Two levers lift the front and rear of a forging manipulator's tong carrier and must swing together, or the bar tilts. On each side of the machine one tie joins them.

It runs between two 100 mm pins, held fast in the levers 2,154.2 mm apart. Each pin sits in a fork with a gap of 110 mm. As the levers move through their range, the tie turns about 34° on each pin. With a full load far ahead of the jaws, the rear lever pushes forward through the tie: up to 380 kN a side in compression. Without a bar the force can reverse, but it is smaller. The joints must be greased from outside, in a place with heat and scale. Twelve a year.

Compression rules here, so I check buckling first. A bar of 150 x 100 mm has a weak-axis inertia of 12.5 million mm⁴. Over 2,154 mm Euler's formula gives about 5,600 kN, but that would be 370 MPa, and S355 plate this thick yields at 315 MPa. Allowing for yield and a bar that isn't quite straight (buckling curve c, a factor of 0.59 on the yield load of 4,725 kN), it buckles at about 2,800 kN. That is still seven times the load, and the plain stress is only 25 MPa. S355 is ample.

The link is flame-cut in one piece from 100 mm plate, then bored and painted. A welded tube with two eyes would be lighter, but it adds welds and alignment for twelve pieces a year.

The eyes are 220 mm across and bored to 120 mm for bronze bushes on the 100 mm pins, which leaves 50 mm of steel all round. The 100 mm thickness keeps 5 mm from each fork plate, so the bushes, slightly longer, take the side contact. Each eye has an M22 thread in its edge for grease. The bores' spacing matters most, as it sets how level the carrier rises.

The model, in CadQuery:

```python
"""Synchronising link."""

from math import hypot
import cadquery as cq

NIPPLE = 22
FRONT_PIVOT, REAR_PIVOT = (1820, 2790), (3970, 2925)
LINK_T = 100
LINK_EYE = 110
LINK_W = 150
LINK_BORE = 120
SPAN = (REAR_PIVOT[0] - FRONT_PIVOT[0], REAR_PIVOT[1] - FRONT_PIVOT[1])

length = hypot(*SPAN)
ends = [(0, 0), (length, 0)]

eyes = cq.Workplane("XY").pushPoints(ends).circle(LINK_EYE).extrude(LINK_T)
dog_bone = (
    cq.Workplane("XY")
    .box(length, LINK_W, LINK_T, centered=(False, True, False))
    .union(eyes)
    .edges("|Z")
    .filter(lambda e: abs(abs(e.Center().y) - LINK_W / 2) < 1e-3)
    .fillet(10)
)

bores = cq.Workplane("XY").pushPoints(ends).circle(LINK_BORE / 2).extrude(LINK_T)
nipples = (
    cq.Workplane("XZ", origin=(0, 0, LINK_T / 2))
    .pushPoints(ends)
    .circle(NIPPLE / 2)
    .extrude(LINK_EYE + 1)
)

result = dog_bone.cut(bores).cut(nipples)
```
